Heat from a 500 W processor must pass through this part into coolant, 25% glycol at 0.75 l/min, with the contact face no more than 20 K above the inlet. Taking the centre of its upper joint face as datum, a copper flow plate meets it from above with a 64.2 x 60.2 mm seat (corner radius 7.1 mm) round a 57 x 53 mm coolant room, whose roof is 3.5 mm up, has a 13 mm wide inlet slot across its middle, and carries two ribs 2 mm wide, running in x at y = ±8.7 mm, that come down to the joint face and are cut away where the slot crosses them. Below, the processor's 46 mm square lid presses up with 600 N, screw heads beside the part reach 1.75 mm below the datum, the room is proved at 18 bar, and 1,500 are needed a year.

The 20 K limit calls for a lot of wall in little space, so the fins are skived from the copper floor itself, with no joint in the heat's way. There are 67 fins, 0.25 mm thick with 0.35 mm gaps, standing 3.4 mm above their roots: 20,500 mm² of wall. They run in x, so the slot feeds every bank.

Skiving allows no walls round the fins, so the part is a plain flange, 64 x 60 mm, with 3.5 mm of land outside the room. Two lanes 2.5 mm wide are milled for the ribs. The ribs are brazed to the floor of these lanes, and the fin tips to the roof. Beside the slot, with the ribs alone, the 2.5 mm flange spans 16.8 mm and sees about 41 MPa at 18 bar, below soft copper's 60 MPa. Under the slot, which has no ribs, it spans 13 mm between brazed fin tips and sees about 24 MPa.

A 50 mm square pedestal, 0.5 mm proud, covers the lid. Its face lies 1.25 mm below the screw heads and is the only one skimmed flat after brazing.

The model, in CadQuery:

```python
"""Fin base."""

import cadquery as cq

FINS, FIN_T, FIN_PITCH, FIN_H, FIN_L = 75, 0.25, 0.6, 3.5, 45  # tips and roof are milled to FIN_H from the joint face, within 0.02
FLOOR_H, FLOOR_RIM = 0.1, 0.2  # the joint face is cut below the fins' roots
FINS_W = (FINS - 1) * FIN_PITCH + FIN_T
LANE_W = 2.5
RIB_Y = 14.5 * FIN_PITCH
SIDE_TROUGH = 6
END_TROUGH = 4
ROOM_L = FIN_L + 2 * SIDE_TROUGH
ROOM_W = round(FINS_W) + 2 * END_TROUGH
LAND = 3.5
BASE_L, BASE_W, BASE_R = ROOM_L + 2 * LAND, ROOM_W + 2 * LAND, 7  # oblong, so that it seats only with its fins across the slot
FLANGE_T, PEDESTAL, PEDESTAL_H = 2.5, 50, 0.5

flange = cq.Workplane("XY").rect(BASE_L, BASE_W).extrude(-FLANGE_T).edges("|Z").fillet(BASE_R)
pedestal = (
    cq.Workplane("XY", origin=(0, 0, -FLANGE_T))
    .rect(PEDESTAL, PEDESTAL)
    .extrude(-PEDESTAL_H)
    .edges("|Z")
    .fillet(BASE_R)
)
floor = cq.Workplane("XY").rect(FIN_L + 2 * FLOOR_RIM, FINS_W + 2 * FLOOR_RIM).extrude(FLOOR_H)
fins = cq.Workplane("XY").rarray(FIN_L, FIN_PITCH, 1, FINS).rect(FIN_L, FIN_T).extrude(FIN_H)
lanes = cq.Workplane("XY").rarray(BASE_L, 2 * RIB_Y, 1, 2).rect(BASE_L, LANE_W).extrude(FIN_H)

result = flange.union(pedestal).union(floor).union(fins).cut(lanes)
```
